- The live tube of a robot's welding torch. It brings 350 A, shielding gas and a 3.5 mm wire liner from the torch body to the tip.
- Datum: centre of its rear end, along its rear axis.
- Front end: 222 mm ahead and 42 mm to the side, pointing 42° away from the rear axis.
- Rear: enters a brass plug with a 16.1 mm bore, 11 mm deep, and is soldered there.
- Front: takes a brass gas diffuser with an M10 x 1 outside thread, 10 mm long.
- Round it lie 0.5 mm of insulating sleeving and a steel jacket of 17 mm bore, which takes all knocks. They go on while everything is straight.
- A nozzle screws on the jacket, on the last 16 mm before the front end, which must be straight.
- Arc heat, spatter.
- 800 a year.

Current and heat ask for copper. The plug's bore and the sleeving both set the outside at 16 mm. The bore is 9 mm, which is also the core size for M10 x 1, so the front is tapped 14 mm deep straight into the tube and leaves 3 mm of wall.

That section has 137 mm² of copper, so 350 A is 2.5 A/mm², and 2.9 at the thread. Round the 3.5 mm liner 54 mm² stays free for gas.

The tube is bent once, at 70 mm radius, more than four times its diameter, so that liner and wire pass easily. The rear straight is 148 mm long. The front one is 36 mm, which leaves 20 mm behind the nozzle's thread for the bender to hold. Sleeving and jacket are bent together with the tube, as they couldn't pass the bend later. Nickel plating protects the copper from the hot, dirty air.

The model, in FreeCAD:

```python
"""Torch neck."""

import FreeCAD as App
import Part
from FreeCAD import Vector

NECK_D = 16
NECK_BORE = 9
NECK_STRAIGHT = 148
NECK_RADIUS = 70
NECK_ANGLE = 42
NECK_TIP = 36
NECK_THREAD_DEPTH = 14

BEND_START = Vector(NECK_STRAIGHT, 0, 0)
BEND_CENTRE = Vector(NECK_STRAIGHT, 0, NECK_RADIUS)
BEND = App.Placement(Vector(0, 0, 0), App.Rotation(Vector(0, 1, 0), -NECK_ANGLE), BEND_CENTRE)
BEND_END = BEND.multVec(BEND_START)
NECK_DIR = BEND.Rotation.multVec(Vector(1, 0, 0))
NECK_END = BEND_END + NECK_DIR * NECK_TIP


def bent_rod(d):
    straight = Part.makeCylinder(d / 2, NECK_STRAIGHT, Vector(0, 0, 0), Vector(1, 0, 0))
    section = Part.Face(Part.Wire(Part.makeCircle(d / 2, BEND_START, Vector(1, 0, 0))))
    bend = section.revolve(BEND_CENTRE, Vector(0, -1, 0), NECK_ANGLE)
    tip = Part.makeCylinder(d / 2, NECK_TIP, BEND_END, NECK_DIR)
    return straight.multiFuse([bend, tip]).removeSplitter()


def bent_tube(outer, inner):
    return bent_rod(outer).cut(bent_rod(inner))


neck = bent_tube(NECK_D, NECK_BORE)
neck = neck.cut(Part.makeCylinder(10 / 2, NECK_THREAD_DEPTH, NECK_END, NECK_DIR * -1))

result = neck.removeSplitter()
Part.show(result)
```
